- In each fork of a pallet truck an arm swings on a Ø20 cross pin and presses the load rollers down. This part supports the pin close to the arm, one at each side.
- Datum: the pin's axis; x toward the fork's tip, z up; y from the fork's middle.
- The arm's cheek spans y = 49 to 64. The fork's side wall, 5 mm thick, begins at y = 75 and also holds the pin.
- The fork's top plate is at z = 14 and bends into the side wall with an inside radius of 5.
- For the arm's boss the top plate has a slot, x = -19 to 37 and y = 48.2 to 64.8. From there toward the tip the cheek's upper edge falls from z = 12 to z = 0 at x = 95.
- A Ø4 sensor lead must pass between this part and the side wall.
- Two things on the arm reach out to y = 70. A pin end with its clip, radius 13.5, moves from (12, -38) to (-23, -32). A Ø17.5 screw head moves down from (72, -22).
- Load: 24 kN from the arm at each side, mostly toward the heel, 500,000 times.
- 1,600 a year.

The pin's bending decides whether this part earns its place. From the middle of the arm's 15 mm cheek to the fork's wall is 21 mm: 24 kN x 21 / 785 mm³ is 640 MPa in a Ø20 pin. With a support 11 mm away it is 336 MPa.

I use 6 mm S355 plate, laser-cut, at y = 64.5 to 70.5. That leaves 0.5 mm to the arm and 4.5 mm to the wall, enough for the lead. The 11 mm lever holds only if the doubler takes the whole load, so its bore bears 24,000 / (20 x 6) = 200 MPa, against a yield of 355. It also needs a close bore: the laser cuts it to 19, and once the plate is welded in, it is bored and reamed to 20 in line with the wall's.

The top edge is 165 mm long, to spread the pull into the fork's top plate through its weld. The weld can only lie on the arm's side, and must stop for the slot and the cheek: a 5 mm fillet from x = -70 to -20 and from x = 55 to 95, 90 mm in all. Its 3.5 mm throat carries 24,000 / (90 x 3.5) = 76 MPa on average; a fillet in shear stands about 105 MPa for 500,000 pulls. The top edge stands at z = 13.8, because the doubler's outer face just reaches the top plate's bend.

Below the pin the plate goes down to z = -18, which leaves 8 mm under the bore and about 1 mm to the moving clip. By x = 55 it has risen to z = -8, and clears the screw head by 5 mm.

CAD program (build123d, mm):

```python
"""Doubler."""

from functools import cache
from build123d import *

FORK_T = 5
FORK_Z = 85
PIN_D = 20
ARM_AT = (775, 66)
DOUBLER_T = 6


def outline(*points, mode=Mode.ADD):
    """Sketches an outline through (x, y) or (x, y, radius) corners."""
    with BuildSketch(mode=Mode.PRIVATE) as face:
        Polygon(*(p[:2] for p in points), align=None)
        for x, y, r in (p for p in points if len(p) == 3):
            fillet(face.vertices().sort_by_distance((x, y, 0))[0], r)
    add(face.sketch, mode=mode)


def holes(d, spots):
    with Locations(*spots):
        Circle(d / 2, mode=Mode.SUBTRACT)


@cache
def make_doubler():
    """Supports the arm's pivot pin close to the arm, and keeps the tip sensor's lead from it; built about that pin, with y = 0 at the plate's mid-thickness, 67.5 from the fork's middle."""
    top = FORK_Z - FORK_T - ARM_AT[1] - 0.2  # it stands at the start of the fork's bend
    with BuildPart() as part:
        with BuildSketch(Plane.XZ):
            outline((-70, top), (-70, 0), (-30, -18), (25, -18), (55, -8), (95, -8), (95, top))
            holes(PIN_D, [(0, 0)])
        extrude(amount=DOUBLER_T / 2, both=True)
    return part.part


result = make_doubler()
```
